When a small walking robot falls on its face, this part keeps the battery in its chest. The pack weighs 95 g, measures 70 x 37 x 19 mm and lies through a 73 x 41 mm window in a 1 mm torso plate and rests against two servos, with foam squeezed to 1.4 mm between; with the window's centre and the plate's front face as datum, the servos' faces lie 10 mm behind, the pack's front stands 10.4 mm out, M2.5 threads sit 42 mm to each side, and a cover closes the space at 18 mm. Foam pads 2 mm thick go between pack and holder, the pack's wires leave its upper rear edge 31 mm from the centre, technicians remove the holder to change packs, and 500 are needed each year.

I hold the pack with a strap across its length and a lip above and below, all from one cross-shaped blank of 1 mm aluminium 5052-H32, laser-cut and bent.

The depth follows from the stack: 10.4 mm of pack, foam squeezed from 2 to 1.4 mm, and 1 mm of sheet make 12.8 mm. The squeezed foam takes up the scatter in pack thickness and stops rattle, and 5.2 mm remain to the cover.

The strap is 12 mm wide, with 0.5 mm of play at each end of the pack. Its feet reach 46 mm from the centre and take one screw each, so once the cover is off, two screws release the holder.

The lips are 15 mm deep, so they pass through the window and 1.2 mm beyond the plate, with 0.5 mm to spare above and below. They guide the holder into the window and keep the pack from sliding up or down; the screws, with 0.2 mm of play each way in their 2.9 mm holes, locate the holder. They are only 30 mm long, which leaves the wires free at 31 mm from the centre.

The part in build123d (millimetres):

```python
"""Battery holder. The strap's outer face is z = 0, centred on the window; z runs back to the plate's front face at 12.8, and x along the pack."""

from math import hypot
from build123d import *

T = 1
BEND_R = 1
SETBACK = T + BEND_R  # from the outer face of a square flange to where its bend starts
CORNER_R = 1.5
M2_HOLE = 2.4
M25_HOLE = 2.9
SERVO_W = 20
SERVO_HALF = 19
FOAM_SQUEEZED = 1.4
PLATE_OUT = SERVO_HALF + T
BATTERY = (70, 37, 19)
BATTERY_PLAY = 0.5
BATTERY_BACK = SERVO_W / 2 + FOAM_SQUEEZED
HOLDER_DEPTH = BATTERY_BACK + BATTERY[2] + FOAM_SQUEEZED + T - PLATE_OUT
STRAP_W, STRAP_FOOT, STRAP_SCREW_X, STRAP_LIP_L, STRAP_LIP_H = 12, 46, 42, 30, 15
BASE = (Align.CENTER, Align.MIN)


def bend_axes(flat, at, toward, angle):
    """The edge where a bend starts, its centre, and the plane of the next flat, with y pointing away from the bend."""
    edge = flat.location * Pos(*at) * Rot(Z=toward - 90)
    pivot = Pos(0, 0, T + BEND_R if angle > 0 else -BEND_R)
    return edge, Plane(edge * pivot), Plane(edge * pivot * Rot(X=angle) * pivot.inverse())


def bend(flat, at, toward, width, angle):
    """Adds a bend at an edge of the sheet that lies on the plane flat, and gives the next flat; a positive angle folds up."""
    edge, hinge, beyond = bend_axes(flat, at, toward, angle)
    section = Face.make_rect(width, T, Plane(edge * Pos(0, 0, T / 2) * Rot(X=90)))
    revolve(section, Axis(hinge.origin, hinge.x_dir if angle > 0 else -hinge.x_dir), abs(angle))
    return beyond


def tab(width, length, radius=CORNER_R):
    """A flange's outline, with its free corners rounded."""
    with BuildSketch(mode=Mode.PRIVATE) as outline:
        Rectangle(width, length, align=BASE)
        fillet(outline.vertices().group_by(Axis.Y)[-1], radius)
    return outline.sketch


def holes(points, diameter=M2_HOLE):
    with Locations(*points):
        Circle(diameter / 2, mode=Mode.SUBTRACT)


def round_corners(sketch, points, radius):
    fillet([v for v in sketch.vertices() if any(hypot(v.X - x, v.Y - y) < 0.01 for x, y in points)], radius)


def flange(plane, shape):
    extrude(plane * shape, amount=T, dir=plane.z_dir)


def mirrored(points):
    return [(s * x, y) for x, y in points for s in (-1, 1)]


long, wide = (size / 2 + BATTERY_PLAY - BEND_R for size in BATTERY[:2])
deep = HOLDER_DEPTH - 2 * SETBACK
foot = long + SETBACK + BEND_R
with BuildPart() as holder:
    with BuildSketch() as web:
        Rectangle(2 * long, STRAP_W)
        Rectangle(STRAP_LIP_L, 2 * wide)
        round_corners(web, mirrored([(STRAP_LIP_L / 2, s * STRAP_W / 2) for s in (-1, 1)]), 4)
    extrude(amount=T)
    for s in (-1, 1):
        flange(bend(Plane.XY, (0, s * wide), s * 90, STRAP_LIP_L, 90), tab(STRAP_LIP_L, STRAP_LIP_H - SETBACK))
        leg = bend(Plane.XY, (s * long, 0), 90 - s * 90, STRAP_W, 90)
        with BuildSketch(leg):
            Rectangle(STRAP_W, deep, align=BASE)
        extrude(amount=T)
        with BuildSketch(bend(leg, (0, deep), 90, STRAP_W, -90)):
            add(tab(STRAP_W, STRAP_FOOT - foot))
            holes([(0, STRAP_SCREW_X - foot)], M25_HOLE)
        extrude(amount=T)

result = holder.part
```
